This lever turns on a robot's shoulder reducer and pulls the forearm's drive rod, 390 mm from the axis. Heights are from the reducer's face. The reducer has a 260 mm spigot, 5 mm deep, and twelve M16 screws on 205 mm. Opposite it, a bearing journal needs a 20 mm pilot and four M10 screws on 50 mm. The rod's pin has a 70 mm shank, with its flange on the reducer's side and six M10 screws on 110 mm; the rod's eye begins at 97 mm and its centre is at 135. The rod pulls 22 kN in work and 56 kN at peak, down to 30° from the lever's line. Within 160 mm of the axis, another arm passes at 35 mm height. A fixed block, 60 mm wide at 255 mm radius, must meet 90 × 32 × 40 mm pads when it stands at 46° and 126° to the lever. Each pad has two M8 screws, 56 mm apart. The reducer's spent grease leaves by three 16 mm ways on 160 mm, each midway between two of its screws, and needs a drain to an M8 × 1 plug in the lever's rim. A 6 mm pin from the reducer's side, 240 mm from the axis and 4° from the lever's line toward the block, sets the lever's zero. 300 a year, in dust.

Because the rod pulls 135 mm off the reducer's face, the lever bends sideways as well as turning. At 30° the pull along the lever is 19 kN in work. About the middle of a 32 mm plate that is 2.3 kN m, or roughly 60 MPa on a 220 mm width, and 150 at peak.

The arm at 35 mm rules out a thicker plate near the axis. So the plate stays 32 mm, and a rib 28 mm high begins outside the arm's sweep and runs to the pin's boss.

Boss, rib, hub and two stop horns in one piece call for a casting. Ductile iron takes the peak load and the stops' blows, and a sand pattern suits 300 a year. The casting has 2° of draft, 1.7° on the boss and in its bore, and 4 mm of stock on the reducer's face and the boss's end.

The boss is 120 mm across and ends at 94 mm, 3 mm short of the eye. That gives the pin a long seat. The horns' pad seats lie 70 mm off the block's centre line: half the block plus the pad.

CAD program (build123d, mm):

```python
"""Crank."""

import math
from types import SimpleNamespace as Sizes
from build123d import *

def polar(radius, angle):
    return radius * math.cos(math.radians(angle)), radius * math.sin(math.radians(angle))


def ring(count, circle, start=0):
    return [polar(circle / 2, start + 360 * k / count) for k in range(count)]


FOREARM_LIMITS = (-62, 14)
CRANK_LENGTH = 390
LEAD_IN = 0.8
FACING = 3
PITCH = {3: 0.5, 4: 0.7, 5: 0.8, 6: 1, 8: 1.25, 10: 1.5, 12: 1.75, 16: 2, 20: 2.5}
CLEAR = {3: 3.4, 4: 4.5, 5: 5.5, 6: 6.6, 8: 9, 10: 11, 12: 13.5, 16: 17.5, 20: 22}
HEAD = {3: 5.5, 4: 7, 5: 8.5, 6: 10, 8: 13, 10: 16, 12: 18, 16: 24, 20: 30}  # ISO 4762
ZERO = Sizes(pin=6, radius=240, angle=184, arm=90, crank=180, mark=3)
RECESS = 5  # a reducer's carrier is centred this deep
ARM_REDUCER = Sizes(carrier=260, body=315, flange=370, length=120, seat=(90, 115), bore=58, ratio=154.8,
                    case_screw=12, case_screws=ring(24, 345), carrier_screw=16, carrier_screws=ring(12, 205, 15), seal=(319, 3), face_seal=(236, 3),
                    way=16, ways=ring(3, 160))  # grease passes the carrier at its three crankshafts
DRAIN = Sizes(inlet=6, d=7, plug=8, thread=11, beyond=5)  # grease goes in on the motor's side of a reducer and leaves on its output side
TURRET = Sizes(flange=25, inner=223, cheek=32, neck=100, skirt=12, skirt_height=190, flat=265, flat_half=113, floor=16, ring=400, ring_thick=42, gland=145, side_gland=122, window=130)
REDUCER_SEAT = TURRET.inner - FACING  # from the robot's middle plane, in which the drive rod runs
HUB_FACE = REDUCER_SEAT - ARM_REDUCER.seat[0] + RECESS
STOP = Sizes(angle=-118, radius=255, block=(100, 60), inner=103, beyond=2)  # pads meet so many degrees beyond the controller's limits
BUFFER = Sizes(size=(90, 32, 40), foot=8, screws=[(-28, 0), (28, 0)], bar=(35, 50))
FOOT_BEARING = Sizes(bore=70, od=125, width=24, shoulder=82, face=97)  # 6214-2RS C3
CRANK = Sizes(thick=32, hub=150, end=85, boss=120, bore=70, screws=ring(6, 110), flange=140, flange_thick=15, stock=4)
CRANK_RIB = Sizes(height=28, root=12, blend=5, outline=[(129, 103, 5), (182, 26, 100), (CRANK_LENGTH, -45), (CRANK_LENGTH, 45), (250, 95, 200), (176, 79, 30), (139, 111, 5)])
JOURNAL = Sizes(pilot=20, pilot_length=20, screw=10, screws=ring(4, 50, 45), sink=11)  # screwed to the crank from the reducer's side
DRIVE_PIVOT = Sizes(name="30208", bore=40, od=80, width=19.75, cone=18, cup=16, land=60, seal=8, thread=35, pitch=1.5, nut=(52, 10.5), grams=(140, 280),
                    eye=116, half=38, clip=2.5, groove=83.5, tube=60.3, wall=5, seat=49)
PIVOT_GAP = 3
UP = (Align.CENTER, Align.CENTER, Align.MIN)
DOWN = (Align.CENTER, Align.CENTER, Align.MAX)
FLIP = Rot(180, 0, 0)


def eye(x, y, radius):
    """A circle that an outline runs round."""
    return x, y, 0, radius


def outline(*nodes):
    """A face through corners (x, y) or (x, y, radius) and round eyes; counter-clockwise if it has eyes."""
    nodes = [(*n, 0, 0)[:4] for n in nodes]
    lines = []
    for a, b in zip(nodes, nodes[1:] + nodes[:1]):
        run = Vector(b[:2]) - Vector(a[:2])
        way = run.normalized().rotate(Axis.Z, math.degrees(math.asin((a[3] - b[3]) / run.length)))
        out = Vector(way.Y, -way.X)
        lines.append((Vector(a[:2]) + out * a[3], Vector(b[:2]) + out * b[3], way))
    turns = []
    for node, (_, end, before), (start, _, after) in zip(nodes, lines[-1:] + lines[:-1], lines):
        angle = math.atan2(before.cross(after).Z, before.dot(after))
        if node[3]:
            centre = Vector(node[:2])
            turns.append((end, centre + (end - centre).rotate(Axis.Z, math.degrees(angle) % 360 / 2), start))
        elif node[2]:
            back = node[2] * math.tan(abs(angle) / 2)
            turns.append((end - before * back, end + (after - before).normalized() * node[2] * (1 / math.cos(angle / 2) - 1), end + after * back))
        else:
            turns.append((end,))
    edges = []
    for turn, following in zip(turns, turns[1:] + turns[:1]):
        edges += [Edge.make_three_point_arc(*turn)] if len(turn) == 3 else []
        edges.append(Edge.make_line(turn[-1], following[0]))
    face = Face(Wire(edges))
    return face if face.normal_at().Z > 0 else -face


def level(z):
    return Plane.XY.offset(z)


def facing(origin, normal, x=None):
    return Plane(origin, x_dir=x, z_dir=normal)


def window(face, thick, z=0):
    extrude(Pos(0, 0, z) * face, thick, dir=(0, 0, 1), mode=Mode.SUBTRACT)


def holes(plane, points, d, depth):
    with Locations(plane), Locations(*points):
        Cylinder(d / 2, depth, align=DOWN, mode=Mode.SUBTRACT)


def bore(plane, d, depth, at=(0, 0)):
    holes(plane, [at], d, depth)


def seat_bore(plane, d, depth, at=(0, 0)):
    """A bore that locates something, with its lead-in."""
    bore(plane, d, depth, at)
    with Locations(plane), Locations(at):
        Cone(d / 2, d / 2 + LEAD_IN, LEAD_IN, align=DOWN, mode=Mode.SUBTRACT)


def tapped(plane, points, d, depth):
    """Blind threads, drilled two and a half pitches deeper."""
    holes(plane, points, d, depth)
    holes(plane, points, d - PITCH[d], depth + 2.5 * PITCH[d])


def drain_mouth(way, rim, z):
    out = Vector(way).normalized()
    return facing(out * rim + Vector(0, 0, z), out)


def drain(way, floor, mouth):
    """Leads spent grease from one of a carrier's ways to a plug in the rim."""
    bore(level(max(floor, mouth.origin.Z)), DRAIN.inlet, abs(floor - mouth.origin.Z), way)
    bore(mouth.offset(1), DRAIN.d, math.dist(way, tuple(mouth.origin)[:2]) + DRAIN.beyond + 1)
    bore(mouth.offset(1), DRAIN.plug, DRAIN.thread + 1)


def moved(points, x, y=0):
    return [(a + x, b + y) for a, b in points]


def buffer_holes(seats):
    for seat in seats:
        tapped(seat, BUFFER.screws, 8, 19)


def horns(limits):
    """For each end of a link's range: a frame in the link with X toward the stop block as they meet, and the side of it on which the link's horn lies."""
    return [(Rot(0, 0, STOP.angle - limit + side * STOP.beyond), side) for limit, side in zip(limits, (1, -1))]


CRANK_HORNS = horns([180 + limit for limit in FOREARM_LIMITS])
HORN_SEAT = STOP.block[1] / 2 + BUFFER.size[2]


def horn(frame, side, stock=0):
    """The corners of a horn, counter-clockwise."""
    nodes = [(190, 10, 20), (196, HORN_SEAT - stock, 12), (303, HORN_SEAT - stock, 2), (285, 118, 15), (195, 150, 60)]
    return [(*tuple((frame * Pos(x, side * y)).position)[:2], radius) for x, y, radius in nodes[::side]]


def horn_seats(link, z):
    return [frame * Location(facing((STOP.radius, side * HORN_SEAT, z), (0, -side, 0), (1, 0, 0))) for frame, side in link]


CRANK_SEATS = horn_seats(CRANK_HORNS, BUFFER.size[1] / 2)
CRANK_DRAIN = drain_mouth(ARM_REDUCER.ways[2], CRANK.hub - 1, 18)
CRANK_BOSS = HUB_FACE - DRIVE_PIVOT.half - PIVOT_GAP
PAD_CUTS = [[tuple((frame * Pos(STOP.radius + x, side * (HORN_SEAT - 10))).position)[:2] for x in (66, -46)] for frame, side in CRANK_HORNS]  # the pads' seats on the crank


def crank_casting():
    """The crank as cast, with its draft and stock; the reducer's side lies on z = 0."""
    hub = eye(0, 0, CRANK.hub)
    shape = outline(hub, eye(CRANK_LENGTH, 0, CRANK.end), *horn(*CRANK_HORNS[1], FACING)[2:], hub, *horn(*CRANK_HORNS[0], FACING))
    with BuildPart() as casting:
        extrude(Pos(0, 0, -CRANK.stock) * shape, CRANK.stock + CRANK.thick, taper=2)
        extrude(Pos(0, 0, CRANK.thick) * outline(*CRANK_RIB.outline), CRANK_RIB.height, taper=2)
        fillet(casting.faces().filter_by(Plane.XY).sort_by(Axis.Z)[1].inner_wires()[0].edges(), CRANK_RIB.root)
        boss, top = CRANK.boss / 2, CRANK_BOSS + CRANK.stock
        revolve(Pos(CRANK_LENGTH, 0) * (Plane.XZ * outline((0, 0), (boss + 16, 0), (boss + 16, CRANK.thick), (boss + 2, CRANK.thick, 10), (boss, top), (0, top))), Axis((CRANK_LENGTH, 0, 0), (0, 0, 1)))
        on_rib = casting.edges().filter_by_position(Axis.Z, CRANK.thick + 1, CRANK.thick + CRANK_RIB.height + 1)
        fillet([e for e in on_rib if all(boss / 3 < CRANK_LENGTH - (e @ t).X < boss + 10 for t in (0, 0.5, 1))], CRANK_RIB.blend)
        with Locations((CRANK_LENGTH, 0, -CRANK.stock)):
            Cone(CRANK.bore / 2 - CRANK.stock - 2, CRANK.bore / 2 - CRANK.stock + 1, top + CRANK.stock, align=UP, mode=Mode.SUBTRACT)
    return casting.part


pin, under = (CRANK_LENGTH, 0), Plane(FLIP)
with BuildPart() as crank:
    add(crank_casting())
    Cylinder(2 * CRANK_LENGTH, CRANK_BOSS, align=UP, mode=Mode.INTERSECT)
    seat_bore(under, ARM_REDUCER.carrier, RECESS)
    bore(under, JOURNAL.pilot, CRANK.thick)
    holes(under, JOURNAL.screws, CLEAR[JOURNAL.screw], CRANK.thick)
    holes(under, JOURNAL.screws, HEAD[JOURNAL.screw] + 2, RECESS + JOURNAL.sink)
    bore(level(CRANK.thick), FOOT_BEARING.shoulder + 8, 2)
    holes(under, ARM_REDUCER.carrier_screws, ARM_REDUCER.carrier_screw, CRANK.thick)
    drain(ARM_REDUCER.ways[2], RECESS, CRANK_DRAIN)
    seat_bore(under, CRANK.bore, CRANK_BOSS, pin)
    tapped(under, moved(CRANK.screws, *pin), 10, 20)
    for ends in PAD_CUTS:
        window(outline(*[eye(*at, 10) for at in ends]), CRANK.thick)
    buffer_holes(CRANK_SEATS)
    bore(level(CRANK.thick), ZERO.pin, CRANK.thick, polar(ZERO.radius, ZERO.angle - ZERO.crank))

result = crank.part
```
